A curved aluminium arm slides through a collar on rollers that run in a groove in each of its sides. At each end of the collar something must fill the groove, so that no finger follows it to a roller.

- Clear groove between its steel tracks: 41 mm wide, 21 mm deep, mean radius 762.5 mm.
- The steel on the groove's floor has a notch for a limit switch toward each end of the arm: 14 mm wide, about 40 mm long and 3 mm deep, down to the aluminium. It passes the collar's end in normal running.
- The seat on the collar is 3 mm from the arm's face on one side and 5 mm on the other. One part must serve both.
- Each seat has two M5 threads, 20 mm apart across the groove.
- No gap to the tracks over 3.5 mm, and no contact in normal running.
- In an overrun a urethane buffer, which stands 22 mm out of the groove's floor, pushes it along the groove with about 920 N.
- A brush against the track must not mark the steel.
- 800 a year, four to a machine.

Height is the one size that both sides decide. From the nearer seat the groove's floor is 24 mm away, from the other 26 mm. A 22.5 mm block leaves 1.5 and 3.5 mm, so the same piece fits all four places.

Over an open notch that height misses the 3.5 mm limit. While one passes, the gap there is 3 mm larger: 4.5 mm at the nearer seat and 6.5 mm at the other. A block that closes the larger gap to 3.5 mm is 25.5 mm high and runs into the steel at the nearer seat, only 24 mm away. So I ask the arm's designer for a filler in each notch: 3 mm glass-fibre laminate, 14 mm wide and about 40 mm long, cut to fit and glued in flush with the steel. With it the gap stays at 1.5 and 3.5 mm all along the groove, and the switch doesn't sense it.

Across the groove it is 38 mm wide, which leaves 1.5 mm to each track. Along the groove 20 mm is so short that the arm's curve takes less than 0.1 mm of that gap, and the block can stay straight.

I mill it from acetal, which slides on the track without marking it if it ever touches. Two M5 screws sit in deep counterbores with 14 mm of material under their heads. The buffer pushes up to 13 mm above the seat: 920 x 13 / 10 = 1.2 kN, shared by both screws. The corners are rounded to 2 mm.

The model, in build123d:

```python
"""Groove guard."""

import functools
from dataclasses import dataclass
from build123d import *

CUT = Mode.SUBTRACT
CLEAR = {3: 3.4, 4: 4.5, 5: 5.5, 6: 6.6, 8: 9, 10: 11, 12: 13.5, 16: 18, 20: 22}
CAP_HEAD = {3: 5.5, 4: 7, 5: 8.5, 6: 10, 8: 13, 10: 16, 12: 18, 16: 24, 20: 30}
CAP = "ISO4762"
SUNK = "ISO10642"


@dataclass
class Screws:
    """A set of like screws. Each place lies under a head, with z along the way the screw comes out."""

    kind: str
    d: int
    length: int
    places: list

    @property
    def name(self):
        return f"{self.kind} M{self.d}x{self.length}"


FLOOR = Location()
GUARD_BLOCK = (38, 20, 22.5)
GUARD_GRIP = 14


def outline(*points):
    """A closed outline through corners (u, v) or (u, v, radius)."""
    with BuildSketch() as sketch:
        Polygon(*[p[:2] for p in points], align=None)
        for u, v, *radius in points:
            if radius:
                fillet(sketch.vertices().sort_by_distance((u, v, 0))[0], radius[0])
    return sketch.sketch


def oblong(u0, u1, v0, v1, r=0):
    return outline(*[(*p, r) if r else p for p in ((u0, v0), (u1, v0), (u1, v1), (u0, v1))])


def rod(d, z0, z1, places=(FLOOR,), mode=Mode.ADD):
    """A cylinder from z0 to z1 along the z of each place."""
    with Locations(*[p * Pos(0, 0, (z0 + z1) / 2) for p in places]):
        Cylinder(d / 2, abs(z1 - z0), mode=mode)


def clearance(screws, grip, sink=0):
    """Holes for the shanks through the grip; counterbores or countersinks for the heads."""
    rod(CLEAR[screws.d], -grip, 0, screws.places, CUT)
    if screws.kind == SUNK:
        head = 1.12 * screws.d
        with Locations(*[p * Pos(0, 0, -head / 2) for p in screws.places]):
            Cone(0, head, head, mode=CUT)
    if sink:
        rod(CAP_HEAD[screws.d] + (1 if screws.d < 8 else 2), 0, sink, screws.places, CUT)


def guard_screws(guards):
    return Screws(CAP, 5, 25, [place * Pos(x, 0, GUARD_GRIP) for place in guards for x in (-10, 10)])


@functools.cache
def make_groove_guard():
    with BuildPart() as guard:
        extrude(oblong(-GUARD_BLOCK[0] / 2, GUARD_BLOCK[0] / 2, -GUARD_BLOCK[1] / 2, GUARD_BLOCK[1] / 2, 2), GUARD_BLOCK[2])
        clearance(guard_screws([FLOOR]), GUARD_GRIP, sink=GUARD_BLOCK[2])
    return guard.part


result = make_groove_guard()
```
